Please design one half of the joint between a landing leg and its cross brace on a 50 kg drone. A mirrored half closes the joint from the other side of the plane in which both tubes lie.

Both are carbon tubes, 20 mm outside. Put the datum where their axes meet, x along the brace. The leg's axis lies in the x-y plane, 13.9° from y toward +x. The brace starts at x = 14 and has 3.4 mm cross holes, square to that plane, at x = 24 and 42.

A hard landing pulls 430 N along the brace. The joint must also grip the leg so that it doesn't slide along it, and the leg can't be drilled. Mud, stubble, washing. 8,000 of this half a year.

The leg is held by grip alone, while the brace can be pinned through its holes. So the clamping force should go to the leg first.

The half stops 0.4 mm short of the middle plane, leaving 0.8 mm between the halves to close on. The leg's seat is a true 20 mm. The brace's seat is eased by 0.3 mm in radius behind its mouth, so the halves bear on the leg and on the mouth before they bind on the brace under the screws. The mouth is a true 20 mm too and begins at x = 46, close to the outer screw, so it takes about 70% of the screws' force. The leg gets the rest: on each half, (22 + 4) / 46 = 0.57 of one screw's force. The pull has 430 × sin 13.9° = 103 N along the leg. At a friction of 0.2 on two halves that takes 260 N on each, so each screw must keep about 460 N.

Two M3 screws through the brace share the 430 N, about 215 N each. Flat 8.6 mm pads take their heads.

Splitting the joint through both tube axes lets it mould in PA6-GF30 without slides. The wall is 3.2 mm round the leg and 2.5 to 2.8 mm round the brace. A small pocket where the two barrels meet thins the thick spot, so that it doesn't sink. Under the pocket's +y end the wall over the leg falls to about 1 mm.

The model, in CadQuery:

```python
"""Brace clamp A. Half of a tee: x along the brace, the split on z = 0."""

from math import atan, cos, degrees, radians, sin, tan
import cadquery as cq

LEG_D = 20
LEG_SPLAY = 14
LEG_RAKE = 8
BRACE_GAP = 14
BRACE_SCREWS = (24, 42)
BRACE_EASE = 0.3  # the brace's seat is eased behind its mouth, so that the screws draw the halves onto the leg


def lean(height, draft):
    return abs(height) * tan(radians(draft))


def turned(profile, plane):
    """A profile of (radius, height), revolved about the plane's y axis."""
    return cq.Workplane(plane).polyline(profile).close().revolve(360, (0, 0, 0), (0, 1, 0))


BRACE_ANGLE = degrees(atan(tan(radians(LEG_SPLAY)) * cos(radians(LEG_RAKE))))

r, gap = LEG_D / 2, 0.4
# section planes: y runs along the leg and along the brace
leg = cq.Plane((0, 0, 0), xDir=(0, 0, -1), normal=(cos(radians(BRACE_ANGLE)), -sin(radians(BRACE_ANGLE)), 0))
brace = cq.Plane((0, 0, 0), xDir=(0, 0, -1), normal=(0, -1, 0))
screws = [(x, 0) for x in BRACE_SCREWS]

# the upper half, its end drafted from the split
envelope = (
    cq.Workplane("XZ")
    .polyline([(-40, gap), (50.4 - lean(gap, 1), gap), (50.4 - lean(20, 1), 20), (-40, 20)])
    .close()
    .extrude(40, both=True)
)
bosses = cq.Workplane("XY", origin=(0, 0, r)).pushPoints(screws).circle(9 / 2).extrude(3.4, taper=3)
leg_bore = turned([(0, -20), (r, -20), (r, 20), (0, 20)], leg)
brace_bore = turned(
    [(0, BRACE_GAP - 2), (r + BRACE_EASE, BRACE_GAP - 0.3), (r + BRACE_EASE, 45), (r, 46), (r, 60), (0, 60)], brace
)
screw_holes = (
    cq.Workplane("XY", origin=(0, 0, r - 1))
    .pushPoints(screws)
    .circle(3.4 / 2 + lean(4.4, 2))
    .extrude(4.4, taper=2)
)
# core against a sink
core = (
    cq.Workplane("XY", origin=(r, -1, r - 2))
    .placeSketch(cq.Sketch().rect(2.6, 11).vertices().fillet(1.2))
    .extrude(6, taper=-3)
)

half = (
    turned([(0, -17), (r + 3.2, -15), (r + 3.2, 15), (0, 17)], leg)
    .union(cq.Workplane("YZ").circle((LEG_D + 5.6) / 2).extrude(52))
    .intersect(envelope)
    .union(bosses)
    .cut(leg_bore)
    .cut(brace_bore)
    .cut(screw_holes)
    .cut(core)
)

result = half
```
